Please design the upper half of a slide-in drone battery case. The origin is at the front end, on the middle line, at the joint with the lower tray; y runs to the tail and z up.

The tray is 32.2 x 106 mm outside, with 1.2 mm walls. Two boards lie in it, their tops at z -5.2 in front and -3.2 at the tail. Both have 1.6 mm holes that line up with holes in the tray, at x ±12, y 15.4 and at x ±10.4, y 91.6. The lid must keep the boards down. The cell, 28 x 50 mm, lies from y 26.8 to 76.8 with its top at z 2.4; leave 2 mm over it.

The bay is 32.6 mm wide and its ceiling is at z 7.4. Near its tail end a rib, 1.3 mm wide at x 4.5, hangs to z 6.1. The pack must go in only right way up. The tail board may reach 74 °C while charging. 200,000 a year.

Closing the case and clamping the boards can be one job. Four posts reach down from the lid to the board tops, 11.2 mm long in front and 9.2 mm at the tail. Four 1.4 mm screws from below pass through tray and board into them, so no board needs a screw of its own.

The lid is an ABS moulding with 1.2 mm walls, 7.2 mm high, which leaves 0.2 mm under the bay's ceiling. ABS still holds its shape at 74 °C, but with little reserve, so the charger must cut off there.

A groove 2 mm wide and 1.4 mm deep runs along the whole top at x 4.5, because the bay's rib passes almost the full length as the pack slides in. Upside down there is no groove in its way, and the rib blocks the pack. The wall dips under the groove and still leaves 2.2 mm over the cell. Eight ribs reach 1.5 mm into the tray and line up the walls.

The part in CadQuery (millimetres):

```python
"""Battery lid, drawn where it sits in the drone: the brief's origin lies at x 0, y -16.8, z 21.4."""

import math
import cadquery as cq

SHELL = 1.2
DRAFT = 0.8
PIN_DRAFT = 0.6
PILOT = {1.4: 1.1, 1.7: 1.35, 2: 1.6}  # cored holes for thread-forming screws
TAIL = 87.2
PACK_HALF = 16.1
PACK_FRONT = -16.8
PACK_END = TAIL + 2
PACK_SPLIT = 21.4
PACK_TOP = 28.6
PACK_KEY_X = 4.5
PACK_KEY_H = 1.4
PACK_BOARD, PACK_BOARD_AT, PACK_PEG = (29, 22, 1), (0, -4.4, 15.2), (12, 3)
CHARGER_AT = (0, 76.8, 17.2)
CHARGER_PEG = (10.4, -2)


def pad(x0, x1, y0, y1, z0, z1, draft):
    """A rectangular block from z0 to z1; it narrows by draft on the way."""
    width, depth = abs(x1 - x0), abs(y1 - y0)
    inset = abs(z1 - z0) * math.tan(math.radians(draft))
    return (
        cq.Workplane("XY", origin=((x0 + x1) / 2, (y0 + y1) / 2, z0))
        .rect(width, depth)
        .workplane(offset=z1 - z0)
        .rect(width - 2 * inset, depth - 2 * inset)
        .loft(ruled=True)
    )


def post(x, y, d, z0, z1, draft):
    """A round boss or hole, d across at z0; it narrows by draft toward z1."""
    length = abs(z1 - z0)
    tip = d / 2 - length * math.tan(math.radians(draft))
    return cq.Workplane(
        obj=cq.Solid.makeCone(d / 2, tip, length, cq.Vector(x, y, z0), cq.Vector(0, 0, z1 - z0))
    )


def pilot(x, y, screw, z0, z1):
    """The cored hole of a thread-forming screw, which enters at z0."""
    return post(x, y, PILOT[screw] + 0.05, z0, z1, PIN_DRAFT)


def pack_block(top, inset=0.0):
    """The drafted body of the pack from the split up to top, moved inward by inset."""
    plan = (
        cq.Sketch()
        .rect(2 * (PACK_HALF - inset), PACK_END - PACK_FRONT - 2 * inset)
        .vertices()
        .fillet(1.5 - inset)
    )
    return (
        cq.Workplane("XY", origin=(0, (PACK_FRONT + PACK_END) / 2, PACK_SPLIT))
        .placeSketch(plan)
        .extrude(top - PACK_SPLIT, taper=DRAFT)
    )


def key_groove(wall, end):
    """The groove along the lid that takes the bay's rib; larger by wall."""
    return pad(
        PACK_KEY_X - 1 - wall,
        PACK_KEY_X + 1 + wall,
        PACK_FRONT - end,
        PACK_END + end,
        PACK_TOP,
        PACK_TOP - PACK_KEY_H - wall,
        DRAFT,
    )


ceiling = PACK_TOP - SHELL
lid = pack_block(PACK_TOP).cut(pack_block(ceiling, SHELL))
lid = lid.union(key_groove(SHELL, -0.6)).cut(key_groove(0, 1))

# the screws through the two boards
for at, peg in ((PACK_BOARD_AT, PACK_PEG), (CHARGER_AT, CHARGER_PEG)):
    board = at[2]
    seat = board + PACK_BOARD[2]
    for side in (1, -1):
        x, y = at[0] + side * peg[0], at[1] + peg[1]
        lid = lid.union(post(x, y, 3.4, ceiling, seat, PIN_DRAFT))
        lid = lid.cut(pilot(x, y, 1.4, seat, board + 7))

for side in (1, -1):  # ribs that locate it on the tray
    for y in (-10, 7.5, 62.5, 82):
        lid = lid.union(pad(side * 13, side * 15.3, y - 0.6, y + 0.6, ceiling, PACK_SPLIT, PIN_DRAFT))
        lid = lid.union(
            pad(side * 13, side * (PACK_HALF - SHELL), y - 0.6, y + 0.6, ceiling, PACK_SPLIT - 1.5, PIN_DRAFT)
        )

result = lid
```
